- Connects a sprung steel tape antenna to its radio lead, and holds the tape's root inside a plastic box.
- Along the pin's axis, from the box's outer back face: back wall 0 to 1.6 mm, room 1.6 to 8 mm, cover 8 to 9 mm. Back and cover each have a 1.5 mm hole for it.
- A flat wall runs parallel to the pin, 1.4 mm from its axis. The tape lies between them: 6 mm wide, 0.1 mm thick, with 0.5 mm of camber. The camber must be pressed down by 0.1 to 0.3 mm, so that the wall sets the antenna's direction.
- The tape is soldered to the pin before both go into the box.
- Behind the box a sprung socket for 1 mm pins is plugged on, 2.5 mm deep.
- Heaviest tape 2.4 g; at 14 g that pulls with 0.3 N.
- Eight a year.

The tape's pull of 0.3 N is small beside the force that presses its camber down. If all 12.5 mm of its root gives, that is 48 × 200 000 × (12.5 × 0.1³ / 12) / 6³ × 0.2 = 9 N at most. Half of it, 1 mm from the middle of the back's hole, bends the 1.45 mm end with 4.6 × 1 / 0.30 = 15 MPa; brass C360 yields above 120 MPa. So the pin is shaped by its contacts. Brass C360 turns cleanly and solders well; gold plating keeps the socket's contact sound.

The tape stands 0.6 mm high with its camber. A body 2 mm in diameter leaves 1.4 − 1.0 = 0.4 mm to the wall, so the tape is pinched by 0.2 mm, the middle of the range. The tape's hollow side faces the pin, so solder it at one edge only: solder across its whole width would lock the camber at 0.6 mm, and the two would not go into the box.

The body is 6.2 mm long in a room of 6.4 mm. Its shoulders are caught between the box's back and its cover, so the pin needs no glue or thread. Ends of 1.45 mm sit in the 1.5 mm holes and stop 0.1 mm short of the cover's outer face.

A 1 mm tail stands 2.6 mm out of the back for the socket, with a 0.15 mm chamfer to lead it in. The radio lead can be soldered to the loose socket, away from the plastic.

The part in CadQuery (millimetres):

```python
"""Feed pin."""

import cadquery as cq

BOX_T = 8
BOX_BACK = 1.6
COVER_T = 1
FEED_D = 2
FEED_TAIL = 2.6
FEED_TAIL_D = 1
PIN_END = 1.45
PIN_FLOAT = 0.1
d = FEED_D
tail = FEED_TAIL

pin = (
    cq.Workplane("XY", origin=(0, 0, PIN_FLOAT))
    .circle(PIN_END / 2)
    .extrude(BOX_T + COVER_T - 2 * PIN_FLOAT)
)
tail_pin = (
    cq.Workplane("XY", origin=(0, 0, -tail))
    .circle(FEED_TAIL_D / 2)
    .extrude(tail + PIN_FLOAT)
    .faces("<Z")
    .edges()
    .chamfer(0.15)
)
body = (
    cq.Workplane("XY", origin=(0, 0, BOX_BACK + PIN_FLOAT))
    .circle(d / 2)
    .extrude(BOX_T - BOX_BACK - 2 * PIN_FLOAT)
)

result = pin.union(tail_pin).union(body)
```
